Job: keep a heat-absorbing glass in its pocket in front of a 75 W halogen lamp, without gripping it, because hot glass that is gripped can crack.

Datum: beam axis at the face of the lens block.
- The glass is 25 mm across and 4 mm thick. Its pocket is 25.6 mm across and 4.2 mm deep.
- Behind the glass the light passes a 20 mm bore, which must stay free.
- Two hexagonal lamp posts, 7 mm across flats, screw into the same face with M4 studs, 33 mm to either side. There are no other threads.
- The posts set the lamp's distance, so whatever lies under them should be thin and even.
- The part sees the lamp's full light and heat.
- Yearly need: 300.

The posts are the only fixing, so the clip is a flat strip that they clamp: 76 × 30 mm, with 4.5 mm holes 33 mm either side of the beam. It moves the lamp by its own thickness, so it is only 0.5 mm thick.

Stainless 304 shim stays springy and clean in the lamp's heat and needs no coating that could burn off. One laser cut finishes it.

The centre hole is 22 mm across. It clears the 20 mm light path and covers the glass's rim by 1.5 mm, or still 1.2 mm when the glass lies to one side of its pocket. The clip lies on the block's face and not on the glass, which keeps 0.2 mm of play to grow. The strip's corners have an 8 mm radius.

CAD program (build123d, mm):

```python
"""Filter clip."""

from build123d import *

def both(size, middle=0):
    return (middle - size, middle + size)


DOWN = (0, 0, -1)
CLEARANCE = {2: 2.4, 2.5: 2.9, 3: 3.4, 4: 4.5, 5: 5.5, 6: 6.6}
COUNTERBORE = {2: 4.2, 2.5: 5, 3: 6, 4: 8}
LAMP_POST_X = both(33)
HEAT_FILTER = (25, 4)
FILTER_CLIP = (76, 30, 0.5)
ON_BASE = (Align.CENTER, Align.CENTER, Align.MIN)
CUT = Mode.SUBTRACT


def block(xs, ys, zs, r=0, about=Axis.Z, mode=Mode.ADD):
    """A box between the limits, its edges along one axis rounded."""
    low = [min(s) for s in (xs, ys, zs)]
    box = Solid.make_box(*(max(s) - min(s) for s in (xs, ys, zs)), Plane(low))
    add(box.fillet(r, box.edges().filter_by(about)) if r else box, mode=mode)


def drill(points, d, depth, way=DOWN):
    with Locations(*[Plane(p, z_dir=way) for p in points]):
        Cylinder(d / 2, depth, align=ON_BASE, mode=CUT)


def clear(points, m, depth, way=DOWN, sink=0):
    """A screw's clearance hole, counterbored by sink."""
    drill(points, CLEARANCE[m], depth, way)
    if sink:
        drill(points, COUNTERBORE[m], sink, way)


length, wide, t = FILTER_CLIP
with BuildPart() as clip:  # under the lamp's posts, over the heat filter's rim
    block(both(length / 2), both(wide / 2), (0, t), 8)
    drill([(0, 0, t)], HEAT_FILTER[0] - 3, t)
    clear([(x, 0, t) for x in LAMP_POST_X], 4, t)

result = clip.part
```
